- Middle reduction of a toy's gearbox, running loose on a fixed 2.0 mm steel pin.
- Datum: that pin, with heights from the gearbox floor. A post above ends at height 7.0.
- Driven by an acetal pinion 11.5 mm away: 10 teeth, module 0.5, shifted out by 0.3 module, from height 3.8 up. Under it is a 4.6 mm boss, up to 3.7.
- Drives an acetal wheel 11.5 mm away on another side: 36 teeth, module 0.5, shifted in by 0.3 module, heights 0.7 to 3.3. Its 4.6 mm hub ends at 3.6, and a 1.9 mm shaft goes on upward.
- Both steps are 3.6 to 1, at 20 degrees.
- About 740 rpm; at most 36 N·mm with the motor stalled, for under half a second.
- Greased, and should run quietly.
- 100,000 needed each year.

Both mates are acetal, and acetal on acetal tends to wear and squeak. This gear is nylon, PA6, injection moulded in one piece.

The wheel has 36 teeth and the pinion 10, all of module 0.5. The pinion is shifted out and the wheel in, which keeps the small pinion's roots thick at the same centre distance.

The wheel's tips come within 2.2 mm of both neighbouring axes, so it overlaps the boss and the hub there. It therefore starts at height 4.1, 0.4 mm above the boss and 0.5 mm above the hub. The pinion fills the 4 mm below it. The wheel is 2.6 mm wide and ends 0.3 mm under the post.

At stall the pinion's teeth carry 36 / 2.5 = 14 N, which they see only briefly.

A recess 1.1 mm deep thins the web between hub and rim to 1.5 mm, so the rim shrinks evenly. The bore is 2.1 mm.

The model, in build123d:

```python
"""Second gear, about the pin's axis; z counts from the ground under the toy, and the gearbox floor lies at z = 29.3."""

import math
from build123d import *

THIN_WALL = 1.3
SHAFT_D = 2.0
SHAFT_POINT = 0.3
GEAR_PLAY = 0.1
MODULE, BACKLASH, PINION_SHIFT = 0.5, 0.1, 0.3
PINION_TEETH = 10
WHEEL_TEETH = 36
HUB_D = 4.6
ROOT_R = 0.12
CASE_Z = 28.0
GEAR_Z = CASE_Z + THIN_WALL + 0.1
GEAR_W = 2.6
PRESSURE = math.radians(20)
SECOND_WHEEL_Z = GEAR_Z + GEAR_W + 1.4


def involute(angle):
    return math.tan(angle) - angle


def toothed(teeth, flank):
    """A closed outline with a tooth on +x; flank lists radius and half angle from the root to the tip."""
    edges = []
    for k in range(teeth):
        up, down, following = ([Vector(r, 0).rotate(Axis.Z, math.degrees(2 * math.pi * j / teeth + sign * half)) for r, half in flank] for j, sign in ((k, -1), (k, 1), (k + 1, -1)))
        edges += [Edge.make_line(*up[:2]), Edge.make_three_point_arc(*up[1:]), Edge.make_line(up[-1], down[-1]), Edge.make_three_point_arc(*down[:0:-1]),
                  Edge.make_line(down[1], down[0]), Edge.make_line(down[0], following[0])]
    return Wire(edges)


def spur(teeth):
    """Involute teeth; pinions are shifted out, wheels in, and the wheels give the backlash."""
    shift, backlash = (PINION_SHIFT, 0) if teeth < 17 else (-PINION_SHIFT, BACKLASH)
    pitch = MODULE * teeth / 2
    base, root, tip = pitch * math.cos(PRESSURE), pitch - MODULE * (1.25 - shift), pitch + MODULE * (0.95 + shift)
    start = max(base, root + 0.1)

    def half(r):
        return (math.pi / 2 + 2 * shift * math.tan(PRESSURE) - backlash / MODULE) / teeth + involute(PRESSURE) - involute(math.acos(base / r))

    face = Face(toothed(teeth, [(root, half(start)), *((r, half(r)) for r in (start, (start + tip) / 2, tip))]))
    return face.fillet_2d(ROOT_R, [v for v in face.vertices() if Vector(v).length < root + 0.01]) if teeth < 17 else face


def bore(part_height, d, z0=0, blind=False):
    """A bore with a lead-in at each open end."""
    r, z1 = d / 2, z0 + part_height
    end = [(r, z1)] if blind else [(r, z1 - SHAFT_POINT), (r + SHAFT_POINT, z1)]
    return Solid.revolve(Face(Wire.make_polygon([(x, 0, z) for x, z in ((0, z0), (r + SHAFT_POINT, z0), (r, z0 + SHAFT_POINT), *end, (0, z1))])), 360, Axis.Z)


def web_relief(z, grow=0):
    """The hollow that leaves a gear wheel with a thin web between hub and rim."""
    return Solid.make_cylinder(7 + grow, 2, Plane.XY.offset(z)) - Solid.make_cylinder(HUB_D / 2 - grow, 2, Plane.XY.offset(z))


top = SECOND_WHEEL_Z + GEAR_W
with BuildPart() as gear:
    extrude(Pos(0, 0, GEAR_Z) * spur(PINION_TEETH), SECOND_WHEEL_Z - GEAR_Z)
    extrude(Pos(0, 0, SECOND_WHEEL_Z) * spur(WHEEL_TEETH), GEAR_W)
    add([web_relief(top - 1.1), bore(top - GEAR_Z, SHAFT_D + GEAR_PLAY, GEAR_Z)], mode=Mode.SUBTRACT)

result = gear.part
```
